This is the outer cover of a low warehouse robot. The datum is the floor between the drive wheels; x to the right as seen from the front, y rearward, z up.

**Around it:** the frame reaches z = 267. Under the top, a 90 mm scanner at (148, 377) reaches z = 270, or 271 on its thickest shims. A tray, 700 × 1000 mm, starts at z = 317, and a scanner looks under it at 296. Tray posts run down outside the corners to z = 205, their backs 8.5 mm inside the planes through (±274, ±500) and (±350, ±450); above z = 276 they reach 40 mm in.

**Through the top:** 22 mm tubes at (±296, ±451), a 171.6 mm scanner cup at (0, −312), a 90 mm scanner at (0, −160) and a 256 × 512 mm hatch lid at (−40, 156).

**Through the walls:** 16 mm buttons at z = 199 mid-end and at (−130, 248) at the rear; scans at z = 168 through both ends; windows at z = 161 to 190. Skirts close low bays, 656 wide and up to z = 193 at the sides, 502 wide and up to z = 150 at the ends.

A button may be struck with 100 N. 50 a year.

One ABS cover, nearly a metre long, at 50 a year points to thermoforming: one single-sided tool, and every opening routed afterwards. A change to an opening then costs a new cutter path.

The top lies at z = 275, with its underside at 272. That clears the frame by 5 mm and the scanner beneath it by 2 mm, or 1 mm on its thickest shims, stays 1 mm under the posts and leaves the upper scan free. At window height the outside is 670 × 970 mm, so the tray overhangs it all round. The corners are bevelled 57 × 38 mm and pass 2 mm or more behind the posts.

The walls lean 1.1 degrees so the part leaves its tool, and outer edges have a 5 mm radius. The wall is 3 mm nominal; formed walls vary, so holes get room. The tubes pass 26 mm holes, the upper scanner a 94 mm hole, and the hatch has 0.5 mm all round.

The front slot's sill is at 159 and the rear one's at 157, below the scans. Each end has a 25 mm deep stepped relief above its stop button.

The model, in CadQuery:

```python
"""Shell."""

import math
import cadquery as cq

TRAY_X, TRAY_Y = 350, 500  # half width, half length
TRAY_BEVEL = (76, 50)
CORNER_ANGLE = math.degrees(math.atan2(TRAY_BEVEL[1], TRAY_BEVEL[0]))
CORNER_MID = (TRAY_X - TRAY_BEVEL[0] / 2, TRAY_Y - TRAY_BEVEL[1] / 2)
TOWER_IN = 29  # axis of the tower behind the corner face
SHELL_X, SHELL_Y = 335, 485  # at the height of the windows
SHELL_BEVEL, SHELL_CORNER_R = (57, 38), 30
DECK_Z, HEM_Z, SKIRT_Z = 275, 100, 35
WALL = 3
DRAFT = 1.1  # the walls lean in so that the shell leaves its tool
EDGE_R = 5  # the least that the formed sheet takes
SLOT_Z0, SLOT_Z1 = 161, 190
SLOT_Z, SLOT_R = (SLOT_Z0 + SLOT_Z1) / 2, (SLOT_Z1 - SLOT_Z0) / 2
END_SLOT_X, SIDE_SLOT_Y = 267, 432
SLOT_TAB = [(59, SLOT_Z1), (33, 174)]  # the wall dips into the slot under the button
FRONT_SLIT = (SLOT_Z0 - 2, SLOT_TAB[1][1] + 2)  # sill and tab, trimmed back so that the formed shell's scatter keeps out of the beam
REAR_SLIT = (157, 180)  # sill and tab
SLOT_LAND, TRIM_R = 4, 3.2  # land beside the arch and the cutter's corner
RELIEF = [(236, DECK_Z), (184, 207), (77, 207), (48, 225)]  # half outline on the face
RELIEF_DEPTH, RELIEF_SET_IN, RELIEF_R = 25, (22, 15, 15, 15), 10
BUTTON_Z, BUTTON_HOLE = 199, 16.2
SIDE_ARCH, SIDE_ARCH_R = [(328, SKIRT_Z), (294, 193)], 55
FIN_Y, FIN_R = 430, 25
END_HEM_DEPTH, SIDE_HEM_DEPTH = 38, 25  # how far the hem runs round a corner from each face
END_ARCH, END_ARCH_R = [(251, HEM_Z), (205, 150)], 14
LIDAR_Y, CUP_D = -312, 172
TOWER_HOLE = 26
RESET_AT = (-130, 248)  # reset button in the rear relief
HATCH_AT, HATCH, HATCH_R, HATCH_PLAY = (-40, 156), (256, 512), 12, 0.5
LIDAR_D = 90
DECK_LIDAR_Y = -160
DECK_LIDAR_HOLE = LIDAR_D + 4


def tan(degrees):
    return math.tan(math.radians(degrees))


def both_sides(half):
    """A half outline on +x and its mirror image, as one run of points."""
    return [*half, *[(-x, y) for x, y in reversed(half)]]


def along(line, y):
    """The point at height y on the straight through two points."""
    (x0, y0), (x1, y1) = line
    return (x0 + (x1 - x0) * (y - y0) / (y1 - y0), y)


def outline(points, radii=()):
    """A face through the points; radii: {index of a corner: its radius}."""
    corners = [cq.Vector(x, y, 0) for x, y in points]
    face = cq.Face.makeFromWires(cq.Wire.makePolygon(corners, close=True))
    for index, radius in dict(radii).items():
        vertex = min(face.Vertices(), key=lambda v: (v.Center() - corners[index]).Length)
        face = face.fillet2D(radius, [vertex])
    return face


def octagon(x, y, bevel):
    half = [(x - bevel[0], -y), (x, bevel[1] - y), (x, y - bevel[1]), (x - bevel[0], y)]
    return both_sides(half)


SIGNS = [(1, -1), (-1, -1), (1, 1), (-1, 1)]  # front right, front left, rear right, rear left
CORNERS = [
    cq.Location(
        cq.Vector(sx * CORNER_MID[0], sy * CORNER_MID[1], 0),
        cq.Vector(0, 0, 1),
        90 + sy * (90 - sx * CORNER_ANGLE),
    )
    for sx, sy in SIGNS
]
TOWERS = [(corner * cq.Location(cq.Vector(0, TOWER_IN, 0))).toTuple()[0][:2] for corner in CORNERS]
FRONT, RIGHT, REAR, LEFT = (0, -1), (1, 0), (0, 1), (-1, 0)


def wall(side, depth=0.0, lean=DRAFT):
    """The plane of a shell wall, depth under its outer face: x along it, y up, z inward."""
    out = cq.Vector(*side, 0)
    inward = (out + cq.Vector(0, 0, tan(lean))).normalized() * -1
    foot = out * ((SHELL_X if side[0] else SHELL_Y) + SLOT_Z * tan(lean))
    return cq.Plane(foot + inward * depth, out.cross(cq.Vector(0, 0, 1)), inward)


def side_arch(grow=0.0, low=SKIRT_Z - 15):
    """The opening in the side wall."""
    line = [(x + grow * math.hypot(1, (SIDE_ARCH[0][0] - SIDE_ARCH[1][0]) / (SIDE_ARCH[1][1] - SKIRT_Z)), y) for x, y in SIDE_ARCH]
    points = both_sides([along(line, low), along(line, SIDE_ARCH[1][1] + grow)])
    return outline(points, {1: SIDE_ARCH_R + grow, 2: SIDE_ARCH_R + grow})


def side_hem(hand, reach=SHELL_Y + 15):
    """What is cut away under a corner, seen from the side."""
    line = [SIDE_ARCH[0], (FIN_Y, HEM_Z)]
    points = [along(line, SKIRT_Z - 15), line[1], (reach, HEM_Z), (reach, SKIRT_Z - 15)]
    return outline([(hand * x, y) for x, y in points], {1: FIN_R})


def end_arch(reach=SHELL_X - 17):
    """What is cut away under an end, seen from that end."""
    points = both_sides([(reach, SKIRT_Z - 15), (reach, HEM_Z), *END_ARCH])
    return outline(points, {2: EDGE_R, 3: END_ARCH_R, 4: END_ARCH_R, 5: EDGE_R})


def end_slot(sill, tab):
    points = both_sides([(END_SLOT_X, sill), (END_SLOT_X, SLOT_Z1), SLOT_TAB[0], along(SLOT_TAB, tab)])
    ends = dict.fromkeys((0, 1, 6, 7), SLOT_R - 0.5)
    return outline(points, {**ends, **dict.fromkeys((2, 3, 4, 5), 8)})


def side_slot(hand):
    """A side window's slot: round at the corner, and following the arch at its other end."""
    x0, x1 = sorted((0, hand * SIDE_SLOT_Y))
    points = [(x0, SLOT_Z0), (x1, SLOT_Z0), (x1, SLOT_Z1), (x0, SLOT_Z1)]
    slot = outline(points, dict.fromkeys(range(4), SLOT_R - 0.5))
    slot = slot.cut(side_arch(SLOT_LAND)).Faces()[0]
    trimmed = [v for v in slot.Vertices() if abs(v.X) < SIDE_ARCH[0][0] and min(abs(v.Y - SLOT_Z0), abs(v.Y - SLOT_Z1)) < 0.01]
    return slot.fillet2D(TRIM_R, trimmed)


def button_hole(x, y):
    return cq.Face.makeFromWires(cq.Wire.makeCircle(BUTTON_HOLE / 2, cq.Vector(x, y, 0), cq.Vector(0, 0, 1)))


def relief_section(depth, inset):
    """The outline of an end's relief at a depth behind the face, inset into the shell."""
    corners = [cq.Vector(x, y, 0) for x, y in (*RELIEF, (0, RELIEF[-1][1]))]
    lines = [(cq.Vector(0, DECK_Z + 30, 0), cq.Vector(1, 0, 0))]
    for a, b, set_in in zip(corners, corners[1:], RELIEF_SET_IN):
        way = (b - a).normalized()
        slope = set_in / RELIEF_DEPTH
        lines.append((a + cq.Vector(way.y, -way.x, 0) * (slope * depth - inset * math.hypot(1, slope)), way))
    half = [p + u * ((q - p).cross(v).z / u.cross(v).z) for (p, u), (q, v) in zip(lines, lines[1:])]
    points = both_sides([(p.x, p.y) for p in half])
    return cq.Wire.makePolygon([cq.Vector(x, y, depth) for x, y in points], close=True)


def relief(inset):
    """The room that the stepped relief takes out of an end."""

    def is_ridge(e):
        return e.BoundingBox().zlen > 20 and e.Center().y < DECK_Z - 20

    sections = [relief_section(depth, inset) for depth in (-4, RELIEF_DEPTH + inset)]
    room = cq.Workplane(obj=cq.Solid.makeLoft(sections, True))
    room = (
        room.edges()
        .filter(lambda e: is_ridge(e) and abs(e.Center().x) < RELIEF[3][0] + 12)
        .fillet(RELIEF_R - inset)
    )
    room = (
        room.edges()
        .filter(lambda e: is_ridge(e) and abs(e.Center().x) > RELIEF[2][0] - 3)
        .fillet(RELIEF_R + inset)
    )
    return (
        room.faces(">Z")
        .edges()
        .filter(lambda e: e.Center().y < DECK_Z + 20)
        .fillet(EDGE_R + inset)
    )


def shell_body(inset, low):
    """The solid inside the shell's outer face, or with inset = WALL the room inside it."""
    section = outline(octagon(SHELL_X, SHELL_Y, SHELL_BEVEL), dict.fromkeys(range(8), SHELL_CORNER_R))
    foot = section.outerWire().offset2D((SLOT_Z - low) * tan(DRAFT) - inset)[0]
    face = cq.Face.makeFromWires(foot).moved(cq.Location(cq.Vector(0, 0, low)))
    body = cq.Workplane(obj=cq.Solid.extrudeLinear(face, cq.Vector(0, 0, DECK_Z - inset - low), DRAFT))
    room = relief(inset).val()
    for end in (FRONT, REAR):
        body = body.cut(cq.Workplane(obj=room.moved(wall(end).location)))
    # the rims of the deck and of both reliefs
    return (
        body.faces("<Y or >Y or >Z")
        .edges()
        .filter(lambda e: e.BoundingBox().zmin > HEM_Z)
        .fillet(EDGE_R - inset)
    )


def shell_cuts():
    """The trimmed openings: (side, face, depth)."""
    cuts = []
    for end, slit in ((FRONT, FRONT_SLIT), (REAR, REAR_SLIT)):
        cuts.append((end, end_arch(), END_HEM_DEPTH))
        cuts.append((end, end_slot(*slit), 12))
        cuts.append((end, button_hole(0, BUTTON_Z), 8))
    cuts.append((REAR, button_hole(*RESET_AT), RELIEF_DEPTH + 11))
    for side in (RIGHT, LEFT):
        cuts.append((side, side_arch(), 8))
        for hand in (1, -1):
            cuts.append((side, side_hem(hand), SIDE_HEM_DEPTH))
            cuts.append((side, side_slot(hand), 8))
    return cuts


shell = shell_body(0, SKIRT_Z).cut(shell_body(WALL, SKIRT_Z - 10))
for side, face, depth in shell_cuts():
    plane = wall(side, -5, lean=0)
    opening = cq.Solid.extrudeLinear(face.moved(plane.location), plane.zDir * (depth + 5))
    shell = shell.cut(cq.Workplane(obj=opening))

deck_holes = (
    cq.Workplane("XY", origin=(0, 0, DECK_Z + 1))
    .moveTo(0, LIDAR_Y)
    .circle(CUP_D / 2)
    .moveTo(0, DECK_LIDAR_Y)
    .circle(DECK_LIDAR_HOLE / 2)
    .pushPoints(TOWERS)
    .circle(TOWER_HOLE / 2)
    .extrude(-8)
)
hatch = (
    cq.Workplane("XY", origin=(*HATCH_AT, DECK_Z + 1))
    .rect(HATCH[0] + 2 * HATCH_PLAY, HATCH[1] + 2 * HATCH_PLAY)
    .extrude(-8)
    .edges("|Z")
    .fillet(HATCH_R + HATCH_PLAY)
)

result = shell.cut(deck_holes).cut(hatch)
```
